- Keeps a small support roller and its pin in the underside of a floor robot, and comes off for cleaning out hair.
- Datum: the point on the floor under the roller's middle; x along the roller's axis, z up.
- Roller: a barrel 11 long, Ø11 in the middle and Ø8.4 at its ends, turning freely on a steel pin Ø2 × 18 whose axis is at z = 5.5.
- Mounting face above: flat, at z = 6.6, in a recess 42 × 16.6 whose middle lies 0.6 forward. It has a 12.5 × 11.6 opening for the roller, and pilot holes for 2.2 mm screws (head 4.2 × 1.8) at x = ±14.3.
- The roller carries up to 12 N upward, and about 4 N of drag in any direction.
- Slides over carpet and sill edges; nothing but the roller below z = 2.5.
- 200,000 a year.

There are 4 mm between the lowest level allowed and the mounting face, and the pin has to lie in them. I use a flat acetal plate, 41 × 14.6, from z = 3 to 6.6.

The pin drops into a groove that is open at the top, and the mounting face closes it. So the 12 N from the floor goes from the pin's ends straight into that face, and the plate only locates the pin and takes the drag. That allows just 1.5 mm of plastic under the pin.

The opening leaves 0.8 mm along the roller and 0.7 across it. Carpet slides past a lower edge that leans in by just 10°. A sill higher than 3 mm does not: so steep a face slides over a hard edge only with friction below tan 10° = 0.18, and acetal has 0.2 to 0.3. So the lower edge has a 45° bevel all round, from z = 4.2 down, which slides with friction up to 1 and takes 1 mm off the underside. That alone would leave a feather edge of 0.06 mm beside the roller's opening, so the opening's front and rear sides also lean in by 8° below the pin's axis, from 11.7 mm apart to 11 at the underside. This leaves 0.4 mm of flat there, and still 0.3 mm to the roller, which narrows downward too. Higher sills meet the steel strip ahead of the plate first, at z = 4.1. Behind the plate there is no strip, so a sill higher than 4.2 mm still catches when the robot backs over it. There is no room for a taller bevel beside the roller; the lead engineer has to say whether the robot's underside gets a ramp there. The screw heads sink 2 mm deep, on 1.6 mm of plate.

The mould parts at z = 5.3, below the top, which keeps the gate's mark off the seat.

The model, in OpenSCAD:

```openscad
// Roller holder.

$fn = 96;
eps = 0.01;

DRAFT = 1.0;
SMALL_CLEAR = 2.5;
SIDES = [1, -1];  // right, left
FRONT_ROLLER_D = 11;
FRONT_ROLLER_LENGTH = 11;
HOLDER_BOTTOM = 3;
HOLDER_PARTING = 5.3;
HOLDER_TOP = 6.6;
HOLDER_SCREW = 14.3;
HOLDER_BEVEL = 4.2;  // from here down the edge is bevelled, to slide over sills

HOLDER_LENGTH = 41;
HOLDER_WIDTH = 14.6;
HOLDER_R = 6;
OPENING_WIDTH = FRONT_ROLLER_D + 0.7;
PIN_SLOT_R = 1.03;
PIN_SLOT_LENGTH = 18.4;
SCREW_HEAD_D = 7;
SCREW_HEAD_DEPTH = 2;

function polar(r, angle, about = [0, 0]) = about + r * [cos(angle), sin(angle)];

module tile(width, height, r) {
    offset(r = r) square([width - 2 * r, height - 2 * r], center = true);
}

// A half circle under two legs that spread by the draft up to the level foot.
module arch(r, centre, foot) {
    right = polar(r, -DRAFT, centre);
    half = right[0] - centre[0] + (foot - right[1]) * tan(DRAFT);
    steps = 48;
    polygon(concat(
        [for (i = [0:steps]) polar(r, 180 + DRAFT + i * (180 - 2 * DRAFT) / steps, centre)],
        [[centre[0] + half, foot], [centre[0] - half, foot]]
    ));
}

module body() {
    inset = (HOLDER_PARTING - HOLDER_BEVEL) * tan(10);
    bevel = HOLDER_BEVEL - HOLDER_BOTTOM;
    hull()
        for (x = SIDES, y = SIDES)
            translate([x * (HOLDER_LENGTH / 2 - HOLDER_R), y * (HOLDER_WIDTH / 2 - HOLDER_R), 0])
                rotate_extrude()
                    polygon([
                        [0, HOLDER_BOTTOM],
                        [HOLDER_R - inset - bevel, HOLDER_BOTTOM],
                        [HOLDER_R - inset, HOLDER_BEVEL],
                        [HOLDER_R, HOLDER_PARTING],
                        [HOLDER_R - (HOLDER_TOP - HOLDER_PARTING) * tan(DRAFT), HOLDER_TOP],
                        [0, HOLDER_TOP]
                    ]);
}

// The opening's front and rear sides lean in below the pin's axis, which leaves a flat beside the bevel
module opening() {
    axis = FRONT_ROLLER_D / 2;
    low = HOLDER_BOTTOM - 1;
    high = HOLDER_TOP + 1;
    low_half = OPENING_WIDTH / 2 - (axis - low) * tan(8);
    high_half = OPENING_WIDTH / 2 + (high - axis) * tan(8);
    intersection() {
        translate([0, 0, low - 1])
            linear_extrude(high - low + 2)
                tile(FRONT_ROLLER_LENGTH + 0.8, OPENING_WIDTH, 2);
        rotate([90, 0, 90])
            linear_extrude(20, center = true)
                polygon([[-low_half, low], [low_half, low], [high_half, high], [-high_half, high]]);
    }
}

module screw_hole() {
    translate([0, 0, HOLDER_BOTTOM - eps])
        cylinder(h = SCREW_HEAD_DEPTH + eps,
                 r1 = SCREW_HEAD_D / 2 + eps * tan(8),
                 r2 = SCREW_HEAD_D / 2 - SCREW_HEAD_DEPTH * tan(8));
    translate([0, 0, HOLDER_BOTTOM - eps])
        cylinder(h = HOLDER_TOP - HOLDER_BOTTOM + 2 * eps, d = SMALL_CLEAR);
}

// The origin is on the floor under the roller.
module roller_holder() {
    difference() {
        body();
        opening();
        rotate([90, 0, 90])
            linear_extrude(PIN_SLOT_LENGTH, center = true)
                arch(PIN_SLOT_R, [0, FRONT_ROLLER_D / 2], HOLDER_TOP + 1);
        for (side = SIDES)
            translate([side * HOLDER_SCREW, 0, 0]) screw_hole();
    }
}

roller_holder();
```
